- The track's inner running face is the datum for heights.
- A hollow 304 beam over the track is open underneath. This part keeps its two walls at their spacing, so that a slider inside keeps its 1.5 mm of side play.
- Walls: inner faces 130 mm apart, lower edges at 23 mm.
- The track's guide horns pass below, 20 mm high and 60 mm wide over the pair, centred. Mud and stones ride on them.
- The slider's lowest point is at 74 mm. Its spring and spring seats, 83 mm in diameter, go in with it from the beam's front end and pass over this part, with their lowest point at 70.5 mm.
- Along the beam there are 53 mm free, between a roller and the idler.
- Side push on a wall when the robot turns on a hard floor: 1.8 kN.
- Yearly need: 120, for muddy fresh water.

Two walls need a strut between their lower edges, but the guide horns run exactly there. The tie is therefore an arch: an 8 mm 304 plate, laser-cut and welded to both walls.

It is 130 mm wide and 45 mm high, from the walls' lower edges at 23 mm to 68 mm, which leaves 6 mm under the slider, and 2.5 mm under its spring as that goes in. The arch is 80 mm wide and 17 mm high. Its crown stands 20 mm over the horns, with 10 mm free at each side, so mud on the track can pass. Its upper corners have an 8 mm radius.

Over the arch 28 mm of plate remain. If the whole 1.8 kN enters at the lower edge, 31 mm below the middle of that section, compression and bending add up to about 61 MPa.

The model, in OpenSCAD:

```openscad
// Beam tie, drawn flat: Y points up from the walls' lower edges, 23 over the
// track's inner running face, and Z runs along the beam.

$fn = 96;

BEAM_W = 140;
BEAM_T = 5;
BEAM_INSIDE = BEAM_W - 2 * BEAM_T;
HORN_ARCH = [80, 17];  // width, and height over the walls' lower edges; its crown is 20 over the track's guide horns
HORN_ARCH_R = 8;
TIE_H = 45;
TIE_T = 8;

module horn_arch() {
    offset(r = HORN_ARCH_R)
        square([HORN_ARCH[0] - 2 * HORN_ARCH_R, 2 * (HORN_ARCH[1] - HORN_ARCH_R)], center = true);
}

module tie() {
    linear_extrude(TIE_T)
        difference() {
            translate([-BEAM_INSIDE / 2, 0])
                square([BEAM_INSIDE, TIE_H]);
            horn_arch();
        }
}

tie();
```
